- The sliding joint between a vertical post and the arm that holds a camera above a light hood.
- Post: 21.9 mm diameter, steel. The sleeve slides and turns on it by hand, without visible rock.
- Room along the post: 140 mm between stops, of which at least 65 mm must remain as travel.
- Arm: a 20 mm square steel tube, welded on at the front, its axis 51 mm above the sleeve's lower end.
- Clamp: an M6 wing screw in a 12 mm steel boss, welded on at the front, 16 mm above the lower end. Its tip presses on the post.
- Worst load: 100 N down on the arm, 242 mm from the post's axis.
- White coated outside, to match the hood. A dozen a year.

Arm and boss are steel and get welded on, so the sleeve is S235 too. Square bar gives both a flat face to sit on; a round tube would need each of them shaped to fit.

I saw 25 mm square bar to 68 mm, which leaves 72 mm of travel. The load makes 24 N m, and over 68 mm the post answers with a couple of at least 355 N at the ends of the bore. A shorter sleeve would raise that force and show more rock.

The bore is 22 mm, 0.1 mm over the post. That leaves 1.5 mm of wall at the middle of each flat, which welding will pull out of round, so the bore is reamed to size after the arm is on. A 6.6 mm hole through the front wall only, 16 mm up, lets the wing screw reach the post; its thread is in the boss, as 1.5 mm of wall can't hold one. The bore is masked when the part is powder coated.

The part in build123d (millimetres):

```python
"""Sleeve."""

from build123d import *

CLEAR = {3: 3.4, 4: 4.5, 5: 5.5, 6: 6.6}
POST_D = 22
SLEEVE, SLEEVE_Z, SLEEVE_LONG, CLAMP_Z = 25, 857, 68, 873
Y = Vector(0, 1, 0)
ON_BASE = (Align.CENTER, Align.CENTER, Align.MIN)
HANGING = (Align.CENTER, Align.CENTER, Align.MAX)


def at(point, up, across=None):
    return Plane(Vector(point), x_dir=across, z_dir=up).location


def recess(d, deep):
    Cylinder(d / 2, deep, align=HANGING, mode=Mode.SUBTRACT)


with BuildPart() as piece:
    Box(SLEEVE, SLEEVE, SLEEVE_LONG, align=ON_BASE)
    Hole(POST_D / 2)
    with Locations(at((0, 0, CLAMP_Z - SLEEVE_Z), Y)):
        recess(CLEAR[6], SLEEVE)

result = piece.part
```
